- Closes the drive end of a servo motor, bolts it to the machine and holds the front bearing. 5,000 a year.
- Datum: mounting face on the shaft's axis; distances run rearward.
- Machine: 38.1 mm pilot bore; four M5 screws on a 47.14 mm square, 8.5 mm heads behind the flange.
- Shaft seal 22 x 5 mm, from −2.5 to 2.5.
- Bearing 28 x 8 mm, from 5 to 13, held both ways; a 28 x 1.2 retaining ring is available.
- Retaining ring on the shaft, from 4 to 5, 17.8 mm across its ears; it turns with the shaft and goes in from the front.
- Motor body: face at 23, bore 54 mm, 3.6 deep, sealed by an O-ring 52 x 1.
- Four M3 screws clamp the motor: heads 5.5 x 3 mm, seated at 3.5, at (25.5, 15.2) and its quarter turns, seen from the machine.
- Winding: radii 13.8 to 24.5, from 19.8 back. Stator iron, 52.1 mm across, starts at 26.75, or 0.35 sooner.
- Bearing load 122 N sideways, 65 N rearward, and 88 N forward from a preload spring; torque 4 Nm. Hosed, about 100 °C.

Seal, bearing, pilot and body must share one axis, in a shape full of pockets. At 5,000 a year that suits an A380 die casting, machined only at its fits, faces, holes and notches. Spigot and bearing seat are turned in one chucking, and the pilot is turned from that spigot.

The front wall is 5 mm thick. Behind it a 36 mm hub leaves 4 mm round the bearing and stops at 16.4 mm, 3.4 mm short of the winding. Twelve 2.5 mm ribs brace the hub against the rim.

The bearing sits between a shoulder and the retaining ring's groove. The spigot has an O-ring groove with its floor 0.75 mm from the body's bore, which squeezes the 1 mm cord by a quarter. Its end is relieved by 0.5 mm over the iron, leaving 0.75 mm, so a high stack can't hold the bell off its seat.

The mounting ears are 7 mm thick. Behind them, corner flutes clear the M5 heads by about half a millimetre. Notches 3.5 mm deep sink the M3 heads below the mounting face.

CAD program (FreeCAD, mm):

```python
"""Front bell. The mounting face is z = 0 and +Z points to the machine, so a distance d to the rear lies at z = -d."""

import math
import FreeCAD as App
import Part
from FreeCAD import Vector

FRAME = 57.4
BELL_LENGTH = 23
FLUTE_WALL, FLUTE_ROOT, FLUTE_LIP = 18.7, 4.5, 2.2  # the walls' distance from the axis; radii
EDGE_BREAK, LEAD_IN = 0.3, 0.5
DRAFT, CORE_DRAFT = 0.6, 2.5  # outside and inside; the bells' sides lean by the first
STOCK = 0.5  # left on faces that are machined
BELL_SMALL_END = 57.2
BELL_WIDE_END = BELL_SMALL_END + 2 * BELL_LENGTH * math.tan(math.radians(DRAFT))
FRONT_CAVITY_D = 50.4
CAST_FILLET = 1
RIB_THICKNESS = 2.5
RIB_ROOT = 0.8
PILOT_D, PILOT_HEIGHT = 38.1, 2.5
MOUNT_SQUARE, MOUNT_HOLE_D = 47.14, 5.2
EAR_THICKNESS, EAR_CORNER, EAR_EDGE, EAR_ROOT = 7, 4.5, 0.8, 0.5
TIE_X = 25.5
TIE_Y = 15.2
NOTCH_WIDTH, NOTCH_DEPTH = 6.4, 3.5
M3_CLEARANCE = 3.4
GLAND_DEPTH = 0.75
GLAND_WIDTH = 1.4
SPIGOT_NOSE = 1.5
SPIGOT_PLAY = 0.03
HOUSING_SPIGOT_D = 54
BELL_SPIGOT_LENGTH = 3.5
STACK_RELIEF_D, STACK_RELIEF = 52.3, 0.5  # in the spigot's end: the stator iron may stand one lamination, 0.35, too high
FRONT_BEARING_D = 28
FRONT_BEARING_AT = 5
BEARING_WIDTH = 8
SEAT_PLAY = 0.01
BORE_GROOVE_D = 29.4
BORE_GROOVE_WIDTH = 1.3
SEAL_D = 22
SEAL_WIDTH = 5
FRONT_WALL, FRONT_HUB_D, FRONT_HUB_END, FRONT_RIB_END, FRONT_RIBS = 5, 36, 16.4, 14, 12
SEAL_STOP_D, SEAL_STOP_WIDTH, BEARING_SHOULDER_D = 20, 1, 23
COLLAR_AT = FRONT_BEARING_AT + BEARING_WIDTH
ORIGIN, Z_AXIS = Vector(0, 0, 0), Vector(0, 0, 1)


def tan(degrees):
    return math.tan(math.radians(degrees))


def four_times(points):
    """The points, and the same turned by each quarter turn."""
    return [(x * c - y * s, x * s + y * c) for c, s in ((1, 0), (0, 1), (-1, 0), (0, -1)) for x, y in points]


TIE_HOLES = four_times([(TIE_X, TIE_Y)])
MOUNT_HOLES = four_times([(MOUNT_SQUARE / 2, MOUNT_SQUARE / 2)])


def rounded_wire(points, radii):
    """A closed wire through the points, each corner rounded by its radius; 0 leaves it sharp."""
    corners = []
    for i, (point, radius) in enumerate(zip(points, radii)):
        if not radius:
            corners.append((point, None, point))
            continue
        back = (points[i - 1] - point).normalize()
        ahead = (points[(i + 1) % len(points)] - point).normalize()
        half = back.getAngle(ahead) / 2
        setback = radius / math.tan(half)
        middle = point + (back + ahead).normalize() * (radius / math.sin(half) - radius)
        corners.append((point + back * setback, middle, point + ahead * setback))
    edges = []
    for i, (start, middle, end) in enumerate(corners):
        if middle is not None:
            edges.append(Part.Arc(start, middle, end).toShape())
        edges.append(Part.LineSegment(end, corners[(i + 1) % len(corners)][0]).toShape())
    return Part.Wire(edges)


def turned(points, rounded=(), radius=CAST_FILLET):
    """A section of (radius, z) points, revolved about Z; the points listed by index are rounded."""
    wire = rounded_wire([Vector(r, 0, z) for r, z in points], [radius if i in rounded else 0 for i in range(len(points))])
    return Part.Face(wire).revolve(ORIGIN, Z_AXIS, 360)


def square_outline(half, corner, z):
    return rounded_wire([Vector(x, y, z) for x, y in four_times([(half, half)])], 4 * [corner])


def fluted_outline(across, z, inset=0):
    """The bell's outline, with a flute in each corner, drawn in by the inset."""
    half = across / 2 - inset
    wall = FLUTE_WALL + (across - FRAME) / 2 - inset
    points = four_times([(half, wall), (wall, wall), (wall, half)])
    return rounded_wire([Vector(x, y, z) for x, y in points], 4 * [FLUTE_LIP - inset, FLUTE_ROOT + inset, FLUTE_LIP - inset])


def rib(inner, outer, root, top):
    """A drafted rib with a round back along +X, from z = root to z = top."""
    spread = abs(top - root) * tan(CORE_DRAFT)
    half = RIB_THICKNESS / 2
    points = [(-half - spread, root), (half + spread, root), (half, top), (-half, top)]
    section = rounded_wire([Vector(inner, y, z) for y, z in points], [0, 0, CAST_FILLET, CAST_FILLET])
    return Part.Face(section).extrude(Vector(outer - inner, 0, 0))


def spigot(d, face, length, way):
    """Section of what is turned away round a spigot that stands on the face at z = face, toward way (1 or -1): its O-ring's groove, and the stock on its end."""
    r, floor, end = (d - SPIGOT_PLAY) / 2, d / 2 - GLAND_DEPTH, face + way * length
    near, far = end - way * (SPIGOT_NOSE + GLAND_WIDTH), end - way * SPIGOT_NOSE
    return [(FRAME, face), (r, face), (r, near), (floor, near), (floor, far), (r, far), (r, end - way * EDGE_BREAK), (r - EDGE_BREAK, end),
            (0, end), (0, end + way), (FRAME, end + way)]


def ear_blends(body, back, corner):
    """The blends between the flutes and the ears' backs; they run out toward the ears' edges."""
    plate = Part.makeBox(2 * FRAME, 2 * FRAME, EAR_THICKNESS, Vector(-FRAME, -FRAME, -EAR_THICKNESS))
    blends = body.fuse(plate)
    roots = [e for e in blends.Edges if abs(e.CenterOfMass.z + EAR_THICKNESS) < 0.01 and e.Length < FRAME]
    blends = blends.makeFillet(EAR_ROOT, roots)
    run_out = 2 * EAR_ROOT
    limit = Part.makeLoft([
        square_outline(back, corner, -EAR_THICKNESS),
        square_outline(back - run_out, corner - run_out, -EAR_THICKNESS - run_out)], True, True)
    return blends.common(limit)


def end_turn_room(end):
    """The room for the end turns, round the bearing's hub"""
    floor = -FRONT_WALL
    cavity, hub, lean = FRONT_CAVITY_D / 2, FRONT_HUB_D / 2, tan(CORE_DRAFT)
    hollow = turned([
        (0, end), (cavity, end), (cavity - (floor - end) * lean, floor),
        (hub + (floor + FRONT_HUB_END) * lean, floor), (hub, -FRONT_HUB_END), (0, -FRONT_HUB_END)], rounded=(2, 3, 4))
    one_rib = rib(hub - 1, cavity + 0.5, floor + 1, -FRONT_RIB_END)
    ribs = Part.makeCompound([one_rib.rotated(ORIGIN, Z_AXIS, i * 360 / FRONT_RIBS) for i in range(FRONT_RIBS)])
    room = hollow.cut(ribs)
    # The ribs' roots lie both on the ribs and on the hollow's walls
    walls = hollow.Shells[0]
    roots = []
    for edge in room.Edges:
        middle = Part.Vertex(edge.valueAt((edge.FirstParameter + edge.LastParameter) / 2))
        if middle.distToShape(ribs)[0] < 0.01 and middle.distToShape(walls)[0] < 0.01:
            roots.append(edge)
    return room.makeFillet(RIB_ROOT, roots)


def front_bell_casting():
    rear = -BELL_LENGTH - STOCK
    end = rear - BELL_SPIGOT_LENGTH
    across = BELL_WIDE_END + 2 * STOCK * tan(DRAFT)

    inset = (EAR_THICKNESS + STOCK) * tan(DRAFT)
    half, corner = across / 2 - inset, EAR_CORNER - inset
    ears = Part.makeLoft([
        square_outline(across / 2, EAR_CORNER, STOCK),
        square_outline(half, corner, -EAR_THICKNESS)], True, True)
    ears = ears.makeFillet(EAR_EDGE, [e for e in ears.Edges if abs(e.CenterOfMass.z + EAR_THICKNESS) < 0.01])
    setback = EAR_EDGE * tan((90 - DRAFT) / 2)

    body = Part.makeLoft([
        fluted_outline(across, STOCK),
        fluted_outline(across, rear, (STOCK - rear) * tan(DRAFT))], True, True)
    bell = ears.fuse(body).removeSplitter()
    bell = bell.fuse(ear_blends(body, half - setback, corner - setback)).removeSplitter()
    bell = bell.fuse(Part.makeCylinder(HOUSING_SPIGOT_D / 2 + STOCK, BELL_SPIGOT_LENGTH + STOCK, Vector(0, 0, end)))
    bell = bell.fuse(Part.makeCylinder(PILOT_D / 2 + STOCK, PILOT_HEIGHT + STOCK)).removeSplitter()
    return bell.cut(end_turn_room(end))


pilot, seal, seat = (PILOT_D - SPIGOT_PLAY) / 2, SEAL_D / 2, (FRONT_BEARING_D + SEAT_PLAY) / 2
seal_floor, groove = PILOT_HEIGHT - SEAL_WIDTH, -COLLAR_AT
bell = front_bell_casting()
# Mounting face and pilot
bell = bell.cut(turned([
    (FRAME, 0), (pilot, 0), (pilot, PILOT_HEIGHT - LEAD_IN), (pilot - LEAD_IN, PILOT_HEIGHT), (0, PILOT_HEIGHT),
    (0, PILOT_HEIGHT + 1), (FRAME, PILOT_HEIGHT + 1)]))
bell = bell.cut(turned(spigot(HOUSING_SPIGOT_D, -BELL_LENGTH, BELL_SPIGOT_LENGTH, -1)))
# The spigot's end clears the highest tooth stack, so that the bell always seats on the housing
bell = bell.cut(Part.makeCylinder(STACK_RELIEF_D / 2, STACK_RELIEF, Vector(0, 0, -BELL_LENGTH - BELL_SPIGOT_LENGTH)))
# Seal bore, its stop, and the bearing's seat with the groove for its retaining ring
bell = bell.cut(turned([
    (0, PILOT_HEIGHT), (seal + LEAD_IN, PILOT_HEIGHT), (seal, PILOT_HEIGHT - LEAD_IN), (seal, seal_floor),
    (SEAL_STOP_D / 2, seal_floor), (SEAL_STOP_D / 2, seal_floor - SEAL_STOP_WIDTH), (BEARING_SHOULDER_D / 2, seal_floor - SEAL_STOP_WIDTH),
    (BEARING_SHOULDER_D / 2, -FRONT_BEARING_AT), (seat, -FRONT_BEARING_AT), (seat, groove), (BORE_GROOVE_D / 2, groove),
    (BORE_GROOVE_D / 2, groove - BORE_GROOVE_WIDTH), (seat, groove - BORE_GROOVE_WIDTH), (seat, LEAD_IN - FRONT_HUB_END),
    (seat + LEAD_IN, -FRONT_HUB_END), (0, -FRONT_HUB_END)]))
# Notches for the tie screws' heads
notch = Part.makeCylinder(NOTCH_WIDTH / 2, NOTCH_DEPTH, Vector(TIE_X, TIE_Y, -NOTCH_DEPTH))
notch = notch.fuse(Part.makeBox(NOTCH_WIDTH, NOTCH_WIDTH, NOTCH_DEPTH, Vector(TIE_X, TIE_Y - NOTCH_WIDTH / 2, -NOTCH_DEPTH))).removeSplitter()
for i in range(4):
    bell = bell.cut(notch.rotated(ORIGIN, Z_AXIS, i * 90))
for x, y in TIE_HOLES:
    bell = bell.cut(Part.makeCylinder(M3_CLEARANCE / 2, FRAME, Vector(x, y, -FRAME / 2)))
for x, y in MOUNT_HOLES:
    bell = bell.cut(Part.makeCylinder(MOUNT_HOLE_D / 2, FRAME, Vector(x, y, -FRAME / 2)))

result = bell.removeSplitter()
Part.show(result)
```
